The fixed shaft of a mill-drill's counterbalance runs through the hollow iron column and has to be drawn tight from the right, so that the 38 mm flange at its other end stays seated on the column's left face. On the right its M10 thread stands 14 mm out of a 12 mm hole in a flat face, 18 mm from the column's rear edge, where a hook spanner with a 4 mm pin can reach. The counterbalance presses on the shaft with 240 N, 58 mm out from the left face, and to keep the flange from tipping the nut must hold at least 240 × 58/19 = 0.73 kN; 3,000 a year are needed, for dry workshops with swarf and oil.

A plain cylinder does this job, because it needs only turning, a thread and one cross hole. It is 19 mm across, so round the 12 mm hole it keeps a seat of π/4 × (19² − 12²) = 170 mm². At 0.73 kN that is 4 MPa on the iron, which leaves plenty for a firmer pull.

The height is 15 mm. The shaft's end then lies 1 mm inside the nut and no bare thread sticks out of the column.

For the spanner there is a 4 mm hole at half height, drilled through to the thread. The outer edge has a 1 mm chamfer. Free-cutting steel suits a small turned and tapped part under so little stress, and black oxide with the workshop's oil is enough against rust.

The part in CadQuery (millimetres):

```python
"""Round nut."""

import cadquery as cq

BALANCE_THREAD = 10
ROUND_NUT_D = 19
ROUND_NUT_H = 15
HOOK_HOLE_D = 4

# for a hook spanner
hook_hole = (
    cq.Workplane("XZ", origin=(0, 0, ROUND_NUT_H / 2))
    .circle(HOOK_HOLE_D / 2)
    .extrude(ROUND_NUT_D / 2 + 1)
)

nut = (
    cq.Workplane("XY")
    .circle(ROUND_NUT_D / 2)
    .extrude(ROUND_NUT_H)
    .faces(">Z")
    .edges()
    .chamfer(1)
    .faces(">Z")
    .workplane()
    .hole(BALANCE_THREAD)
    .cut(hook_hole)
)

result = nut
```
